The rear half of a drill chuck's rotating sleeve links the front hood to the spindle body and houses a pawl lock. Positions run from its rear face; angles from the pawl's pivot.

- Body: lands of 21.96 mm (0 to 3.1 mm) and 31.46 mm (20.5 to 23.8 mm), 25 mm teeth between. 3 mm balls on a 28.5 mm circle, centred at 19 mm, take 15 kN.
- Hood: seats at 22 mm; 36.2 mm pilot bore, M36 x 1 thread, 38.6 mm outside; tightened with 60 Nm.
- Jaw guide: 31.46 mm, from 23.9 mm, with a radial 3 mm drive pin at 27.6 mm, 120°.
- Pawl: 5.3 mm wide, from 3.1 mm, reaching the teeth; 1.35 kN on its pin. Pins 2 x 16 mm at 15.25 mm radius, 0° and 60°, 2.8 mm proud; the second carries the pawl's spring, 5 mm wide, from 3.25 mm.
- Lock ring: 35.8 mm bore, front end at 12.1 mm, turns -30°; 3 mm lugs at 125° and 265°, in to 16.5 mm radius, and a cam (-11° to -41°) in to 15.5 mm radius, all 6.3 mm deep.
- 3,000 rpm; 20,000 a year.

The ball race must be hard, but the thread and pin holes must stay soft and tough. Turned 16MnCr5, case-hardened at the race only, gives both. Race, lands, pilot and seating shoulder are ground, with 0.04 mm of play on the body.

The thinnest ring is the thread undercut, 34.5 mm outside and 31.5 mm inside. At 15 kN it carries 15,000 / (π x 33 x 1.5) = 96 MPa, before the hood's preload is added. At a friction of 0.12, pitch, thread and seat turn 60 Nm into 60,000 / (0.16 + 2.45 + 2.24) = 12.4 kN, so the ring sees at most 27.4 kN, or 176 MPa. Even annealed 16MnCr5 yields only at about 300 MPa.

The pawl lies in a window 5.5 mm wide, milled right through the wall, and its pin is held on both sides of it. A smaller window on the far side offsets the lost weight at 3,000 rpm.

Tracks 6.8 mm deep in the rear face admit the lock ring's lugs and cam. The lug tracks are 30° long, so their ends are the stops. They also give a pin spanner its hold when the hood is tightened. A notch in the front edge takes the drive pin.

CAD program (FreeCAD, mm):

```python
"""Shell."""

import math
import FreeCAD as App
import Part
from FreeCAD import Vector

GAP, SEAM = 0.2, 0.2  # beside the lock ring, and the chamfers where hood and shell meet
EDGE, CORNER = 0.3, 0.5  # broken edges, and inside corners of hardened pieces
RING_Z = 7
RING_L = 14
LAND_BORE = 22
RACE_BORE = 31.5
FLANGE_Z = 41.7
RACE_R = 1.55
RACE_W = 3.04
SHELL_Z, SHELL_L, SLEEVE_D = RING_Z + RING_L + GAP, 29.8, 38.6
BAND_Z, BAND_END = 12.3, 22
LOCK_SEAT_D, LAND_L, SHELL_BORE = 35.5, 2.8, 26
SHOULDER_Z = FLANGE_Z - RACE_W - SHELL_Z
PILOT_BORE, PILOT_L = 36.2, 1.8  # centres the hood
PILOT_D, PILOT_END = PILOT_BORE - 0.01, BAND_END + PILOT_L
THREAD_D = 36
THREAD_CHAMFER = 0.7
UNDERCUT_D, UNDERCUT_W = 34.5, 1.6
PIN_D, PIN_L, PIN_R, PIN_SPREAD = 2, 16, 15.25, 60  # pawl pin at 0 degrees, then the spring pin
PIN_PROUD, PIN_DRILL_D, PIN_DRILL_PAST = 2.8, 1.9, 0.5  # the pins bottom where the reamer stops
PIN_DEPTH = PIN_L - PIN_PROUD
WINDOW_Z, WINDOW_W, WINDOW_CUTTER_D, WINDOW_PATH_R = 3, 5.5, 20, 20.5
WINDOWS = (-24, 42), (169, 183)  # one for the pawl, and one that balances it
LOCK_TURN, LUG_ANGLES, LUG_D = 30, (125, 265), 3
TRACK_R, TRACK_L, CAM_TRACK = 17.8, 6.8, (-62, -13.5, 5)
TRACKS = [*[(a - LOCK_TURN, a, LUG_D) for a in LUG_ANGLES], CAM_TRACK]  # start, end and width
KEY_L = 6
KEY_ANGLE = 120
NOTCH_W, NOTCH_DEPTH = 3.1, 4


def polar(r, angle, z=0):
    return Vector(r * math.cos(math.radians(angle)), r * math.sin(math.radians(angle)), z)


def half_section(*corners):
    """A face to revolve about z, from corners (diameter, z) or (diameter, z, fillet radius)."""
    points = [Vector(c[0] / 2, 0, c[1]) for c in corners]
    bends = []  # start, middle and end of each corner
    for i, (corner, p) in enumerate(zip(corners, points)):
        if len(corner) == 3:
            r = corner[2]
            back = (points[i - 1] - p).normalize()
            ahead = (points[(i + 1) % len(points)] - p).normalize()
            middle = p + (back + ahead) * (r * (1 - math.sqrt(0.5)))
            bends.append((p + back * r, middle, p + ahead * r))
        else:
            bends.append((p, p, p))
    edges = []
    for i, (start, middle, end) in enumerate(bends):
        edges.append(Part.LineSegment(bends[i - 1][2], start).toShape())
        if len(corners[i]) == 3:
            edges.append(Part.Arc(start, middle, end).toShape())
    return Part.Face(Part.Wire(edges))


def arc_slot(r, start, end, width, z, height):
    """A round-ended slot along an arc about z, as a solid to cut away."""
    middle = (start + end) / 2
    inner, outer = r - width / 2, r + width / 2
    start_tip = polar(r, start, z) - polar(width / 2, start + 90)
    end_tip = polar(r, end, z) + polar(width / 2, end + 90)
    arcs = [
        Part.Arc(polar(outer, start, z), polar(outer, middle, z), polar(outer, end, z)),
        Part.Arc(polar(outer, end, z), end_tip, polar(inner, end, z)),
        Part.Arc(polar(inner, end, z), polar(inner, middle, z), polar(inner, start, z)),
        Part.Arc(polar(inner, start, z), start_tip, polar(outer, start, z)),
    ]
    return Part.Face(Part.Wire([a.toShape() for a in arcs])).extrude(Vector(0, 0, height))


shell = half_section(
    (LAND_BORE, 0), (LOCK_SEAT_D - 2 * EDGE, 0), (LOCK_SEAT_D, EDGE), (LOCK_SEAT_D, BAND_Z, CORNER), (SLEEVE_D, BAND_Z),
    (SLEEVE_D, BAND_END - SEAM), (SLEEVE_D - 2 * SEAM, BAND_END), (PILOT_D, BAND_END), (PILOT_D, PILOT_END),
    (UNDERCUT_D, PILOT_END), (UNDERCUT_D, PILOT_END + UNDERCUT_W), (THREAD_D, PILOT_END + UNDERCUT_W),
    (THREAD_D, SHELL_L - THREAD_CHAMFER), (THREAD_D - 2 * THREAD_CHAMFER, SHELL_L),
    (RACE_BORE + 2 * CORNER, SHELL_L), (RACE_BORE, SHELL_L - CORNER), (RACE_BORE, SHOULDER_Z, RACE_R),
    (SHELL_BORE, SHOULDER_Z), (SHELL_BORE, LAND_L, CORNER), (LAND_BORE, LAND_L),
).revolve(Vector(0, 0, 0), Vector(0, 0, 1), 360)

for start, end in WINDOWS:
    shell = shell.cut(arc_slot(WINDOW_PATH_R, start, end, WINDOW_CUTTER_D, WINDOW_Z, WINDOW_W))

# tracks for the lock ring's stop lugs and cam; a pin spanner holds the shell by them
for start, end, width in TRACKS:
    shell = shell.cut(arc_slot(TRACK_R, start, end, width, 0, TRACK_L))

for angle in (0, PIN_SPREAD):
    shell = shell.cut(Part.makeCylinder(PIN_D / 2, PIN_DEPTH, polar(PIN_R, angle)))
    shell = shell.cut(Part.makeCylinder(PIN_DRILL_D / 2, PIN_DEPTH + PIN_DRILL_PAST, polar(PIN_R, angle)))

# notch for the drive pin
notch = Part.makeBox(KEY_L, NOTCH_W, 2 * NOTCH_DEPTH,
                     Vector(RACE_BORE / 2 - KEY_L / 2, -NOTCH_W / 2, SHELL_L - NOTCH_DEPTH))
shell = shell.cut(notch.rotated(Vector(0, 0, 0), Vector(0, 0, 1), KEY_ANGLE))

result = shell.removeSplitter()
Part.show(result)
```
